- **What it does:** carries a height-adjustable armrest on the left of a chair seat.
- **Datum:** the seat's underside, z = 0; x = 0 is the upright's middle, with the seat on the -x side; y rearward.
- **Seat:** M6 inserts at x = -110, y = ±26 and at x = -155, y = 0.
- **Armrest sleeve:** slides on the upright, and its guides will be cut to suit. Inside it, 7 mm is free across and 53 mm fore and aft.
- **Lock:** a 6 mm cross pin in the sleeve rests at y = 8 and swings forward to y = 0 for release. Its lowest position is z = 80. At least 70 mm of travel in steps is needed.
- **Captive:** the sleeve must not pull off.
- **Loads:** 450 N down at x = 0; 200 N sideways on the pad's top, 132 mm above the pin.
- **Quantity:** 30,000 a year.

An L bent from one flat blank joins seat and sleeve without a weld. The sleeve's room allows 50 x 6 mm.

Seven notches 13 mm apart give 78 mm of travel. They open rearward from a 7 mm slot, to match the pin's swing, and the steel between two notches is still 6 mm high. The slot is closed at both ends and keeps the sleeve captive.

The lowest notch is the weak section, with 35 mm of width left, or 210 mm³. At the highest setting the sideways push acts 209 mm above it: 200 x 209 / 210 = 199 MPa.

Under 450 N down, the foot bends most at the outer screws, 110 mm away. There it widens to 78 mm, which leaves 389 mm³ between the holes and gives 127 MPa. Those two screws take the pull.

S355 in a progressive die suits these loads. The bend's 9 mm inside radius is 1.5 thicknesses. The part is powder coated.

CAD program (OpenSCAD, mm):

```openscad
// Left bracket. Here z = 0 lies 34 mm above the seat's underside.

$fn = 96;

MECH_Z = 346;
CARRIER_TOP = 81;
PLATE_T = 4;
RUBBER_H = 24;
BOARD_Z = MECH_Z + CARRIER_TOP + 2 * PLATE_T + RUBBER_H;
ARM_Z = 493;
BRACKET_W = 50;
BRACKET_T = 6;
BRACKET_R = 9;
BRACKET_TOP = 155;
BRACKET_FOOT = 166;
FOOT_W = 78;
FOOT_FLARE = [66, 88];
BRACKET_SCREWS = [[-110, -26], [-110, 26], [-155, 0]];  // the outer two take the pull
NOTCH_PITCH = 13;
NOTCHES = [-1, 5];  // first and last
LATCH_PIN = [8, 59];
DOWEL_D = 6;

hand = 1;
eps = 0.01;

// x, y, corner radius
plan = [
    [BRACKET_T, BRACKET_W / 2, 0],
    [-FOOT_FLARE[0], BRACKET_W / 2, 15],
    [-FOOT_FLARE[1], FOOT_W / 2, 15],
    [-120, FOOT_W / 2, 15],
    [-BRACKET_FOOT, BRACKET_W / 3, 5],
];
foot = BOARD_Z - BRACKET_T - ARM_Z;

function notch_z(k) = LATCH_PIN[1] + 0.5 + NOTCH_PITCH * k;
low = notch_z(NOTCHES[0]);
high = notch_z(NOTCHES[1]);

function xy(p) = [p[0], p[1]];
function unit(v) = v / norm(v);

// Points of the arc that rounds corner p between its neighbours a and b
function corner(a, p, b) =
    p[2] == 0 ? [xy(p)] :
    let (
        r = p[2],
        u = unit(xy(a) - xy(p)),
        v = unit(xy(b) - xy(p)),
        half = acos(u * v) / 2,
        centre = xy(p) + unit(u + v) * r / sin(half),
        from = xy(p) + u * r / tan(half) - centre,
        start = atan2(from[1], from[0]),
        sweep = sign(cross(-u, v)) * (180 - 2 * half),
        n = ceil($fn * abs(sweep) / 360)
    )
    [for (i = [0:n]) centre + r * [cos(start + sweep * i / n), sin(start + sweep * i / n)]];

// Polygon of [x, y, corner radius] points
module rounded_polygon(points) {
    n = len(points);
    polygon([
        for (i = [0:n - 1])
            each corner(points[(i + n - 1) % n], points[i], points[(i + 1) % n])
    ]);
}

module outline() {
    translate([0, 0, foot - eps])
        linear_extrude(BRACKET_TOP - foot + 2 * eps)
            rounded_polygon(concat(
                plan,
                [for (i = [len(plan) - 1:-1:0]) [plan[i][0], -plan[i][1], plan[i][2]]]
            ));
}

module bent_plate() {
    rotate([90, 0, 0])
        linear_extrude(FOOT_W + 2 * eps, center = true)
            rounded_polygon([
                [-BRACKET_FOOT - eps, foot, 0],
                [BRACKET_T / 2, foot, BRACKET_R + BRACKET_T],
                [BRACKET_T / 2, BRACKET_TOP, 0],
                [-BRACKET_T / 2, BRACKET_TOP, 0],
                [-BRACKET_T / 2, foot + BRACKET_T, BRACKET_R],
                [-BRACKET_FOOT - eps, foot + BRACKET_T, 0],
            ]);
}

module channel() {
    translate([0, (low + high) / 2])
        square([DOWEL_D + 1, high - low], center = true);
}

module notches() {
    for (k = [NOTCHES[0]:NOTCHES[1]])
        hull()
            for (y = [0, hand * LATCH_PIN[0]])
                translate([y, notch_z(k)])
                    circle(d = DOWEL_D + 1);
}

difference() {
    intersection() {
        bent_plate();
        outline();
    }

    rotate([90, 0, 90])
        linear_extrude(2 * BRACKET_T, center = true) {
            channel();
            notches();
        }

    for (p = BRACKET_SCREWS)
        translate([p[0], p[1], foot - eps])
            cylinder(h = BRACKET_T + 2 * eps, r = 3.3);
}
```
